In locking pliers this strut passes the clamping force from the moving handle to an adjusting screw. Take its 5 mm rivet in the handle as datum, with x toward the screw. The handle's fork is 4.2 mm wide inside. At x = 78.5 the strut's end must rock on the screw's flat end, 7.5 mm across, inside a tube of 13 mm bore with a lengthwise slot 4.7 mm wide. The end has to slide along that tube without escaping through the slot. Thrust reaches 2.1 kN. The strut swings 73° in the handle. At the locked end it must stop on a release lever at about (35, -18), and at the open end on the handle's floor at about (-10, 7). Yearly need is 20,000, for oily workshops.

A flat plate suits both the fork and the slot, so the link is blanked from 4 mm C45, hardened and blackened. Plate also lets one outline carry both stops: a lobe reaching down to the release lever and a short foot behind the rivet.

The far end is a full round of 6.1 mm radius centred on x = 78.5. It rocks freely on the flat screw and fits the 13 mm tube. A tighter radius would raise the contact pressure, which is already 0.418 × √(2,100 × 206,000 / (4 × 6.1)) ≈ 1,760 MPa; hence the hardening.

A 4 mm hole through the centre of that round takes a cross pin, which rides behind the slot's lips and keeps the end captive. The hole leaves 8.2 × 4 = 33 mm² beside it, or 64 MPa at full thrust. It is drilled before hardening.

The model, in CadQuery:

```python
"""Toggle link."""

import math

import cadquery as cq

PLATE = 4                                  # jaws and link
RIVET_HOLE = 5.2
MOVING_ANGLE = 27
HEEL_PIVOT = (-4, -40)                     # pivot B
AXIS_Y = 11.5
HANDLE_ANGLE = -40
LINK_PIVOT = (32.5, 12)                    # pivot C
END_X, END_R = 97, 6.1                     # the middle of its round end is point D
CROSS_PIN = 4


def turned(point, angle):
    x, y = point
    a = math.radians(angle)
    return cq.Vector(x * math.cos(a) - y * math.sin(a), x * math.sin(a) + y * math.cos(a), 0)


B = turned(HEEL_PIVOT, MOVING_ANGLE)
C = B + turned(LINK_PIVOT, HANDLE_ANGLE)
D = cq.Vector(END_X, AXIS_Y, 0)
LINK_LENGTH = (D - C).Length
LINK_EDGE = [(-11.1, 7.7, 2), (3, 7.7, 10), (12, 6.2, 10), (33, 6, 3), (39, 1.5, 5), (46, END_R, 5),
             (LINK_LENGTH + END_R, END_R, END_R - 0.01), (LINK_LENGTH + END_R, -END_R, END_R - 0.01),
             (64, -END_R, 40), (47, -9, 10), (41, -20.1, 6), (30.5, -16.6, 6), (27.5, -10, 4), (12, -9.2, 20), (-5.5, -7.2, 6)]


def outline(rows):
    """The face inside corners (x, y, radius)."""
    points = [row[:2] for row in rows]
    sketch = cq.Sketch().polygon(points + points[:1])
    for x, y, radius in rows:
        if radius:
            sketch = sketch.reset().vertices(cq.NearestToPointSelector((x, y, 0))).fillet(radius)
    return sketch.reset()


result = (
    cq.Workplane("XY")
    .placeSketch(outline(LINK_EDGE))
    .extrude(PLATE / 2, both=True)
    .faces(">Z")
    .workplane(origin=(0, 0, 0))
    .hole(RIVET_HOLE)
    .pushPoints([(LINK_LENGTH, 0)])
    .hole(CROSS_PIN)
)
```
